The sprung bumper of a cleaning robot is a hollow bow, open below. On the right flank its foot has to be closed and tied together by a separate piece.

- Datum: the bow's centre; angles from straight right toward the front; heights from the floor.
- The bow's wall has an inner radius of 172 mm at its foot, which lies at 21.5 mm. Nothing may hang below that, since the robot crosses door sills.
- Two posts of the bow end at 24.9 mm, at radius 169.2 and at 2 and 31 degrees. They have 1.75 mm holes for 2.2 mm thread-forming screws with heads 4.2 mm wide and 1.83 mm high.
- The fixed body's edge lies at a radius of about 165 mm and ends at a height of 19.6 mm. Above that the body reaches about 163 mm.
- A cliff sensor 28 mm long sits in the body's edge at about 13 degrees.
- A knock moves the bow up to 3 mm back, or its flank about 2 mm inward.
- The bow is PC-ABS and takes knocks at walking pace or less.
- Needed: 300,000 a year.

A curved bar does the job: radius 166.6 to 171.8 mm, from 0.5 to 32.5 degrees, so it runs 1.5 degrees past each screw. It fills the 3.4 mm between the posts' ends and the bow's foot, and ends flush with the foot. A knock on the flank can bring it over the body's edge, but not against it, as it passes 1.9 mm above.

The screws' heads must not catch on a sill. They sit in pockets 1.9 mm deep, which leaves 1.5 mm of plastic under each head. The pockets run right across the bar, so they need no thin side walls.

I use PC-ABS like the bow, so both shrink and swell alike and stand the same knocks. The bar is flat and lies in one half of the mould, while the other half forms the pockets. The inner edge also has a shallow relief, 32 mm long, at 13.5 degrees, ahead of the cliff sensor.

The model, in CadQuery:

```python
"""Short strip. The origin lies at floor height, 1 mm behind the bow's centre; x points right, y to the front."""

from math import cos, radians, sin
import cadquery as cq

DRAFT = 1
SMALL_CLEAR = 2.4
BUMPER_Y = 1
BUMPER_R = 174.5
BUMPER_WALL = 2.6
BUMPER_FOOT = 21.5
STRIP_R, STRIP_SCREW_R, STRIP_TOP, STRIP_POCKET = 166.6, 169.2, BUMPER_FOOT + 3.4, BUMPER_FOOT + 1.9
SHORT_STRIP_SCREWS = (2, 31)
STRIP_RELIEF = (13.5, 16)  # relief ahead of a cliff sensor, as angle and half length

BUMPER_CENTRE = (0, BUMPER_Y)


def polar(r, angle, centre=(0, 0)):
    return centre[0] + r * cos(radians(angle)), centre[1] + r * sin(radians(angle))


def on_circle(radius, angle, z, up=1):
    """A level workplane on a circle about the bumper's centre, with x pointing outward."""
    return cq.Workplane(cq.Plane(
        origin=(*polar(radius, angle, BUMPER_CENTRE), z),
        xDir=(*polar(1, angle), 0),
        normal=(0, 0, up),
    ))


screws = SHORT_STRIP_SCREWS
outer, start, end = BUMPER_R - BUMPER_WALL - 0.1, screws[0] - 1.5, screws[-1] + 1.5

ring = (
    cq.Workplane("XZ", origin=(0, BUMPER_Y, 0))
    .polyline([(STRIP_R, BUMPER_FOOT), (outer, BUMPER_FOOT), (outer - 0.1, STRIP_TOP), (STRIP_R + 0.1, STRIP_TOP)])
    .close()
    .revolve(360, (0, 0, 0), (0, 1, 0))
)
sector = (
    cq.Workplane("XY", origin=(0, 0, BUMPER_FOOT))
    .polyline([BUMPER_CENTRE, *[polar(400, start + k * (end - start) / 2, BUMPER_CENTRE) for k in range(3)]])
    .close()
    .extrude(STRIP_TOP - BUMPER_FOOT, taper=DRAFT)
)
part = ring.intersect(sector)

# The relief narrows toward the foot
angle, half = STRIP_RELIEF
part = part.cut(
    on_circle(STRIP_R, angle, STRIP_TOP, up=-1)
    .center((1.1 - 3) / 2, 0)
    .rect(3 + 1.1, 2 * half)
    .extrude(STRIP_TOP - BUMPER_FOOT, taper=DRAFT)
)

# Screw pockets and holes
for angle in screws:
    pocket = on_circle(STRIP_SCREW_R, angle, BUMPER_FOOT).rect(8, 5).extrude(STRIP_POCKET - BUMPER_FOOT, taper=DRAFT)
    bore = on_circle(STRIP_SCREW_R, angle, STRIP_POCKET).circle(SMALL_CLEAR / 2).extrude(STRIP_TOP - STRIP_POCKET)
    part = part.cut(pocket).cut(bore)

result = part
```
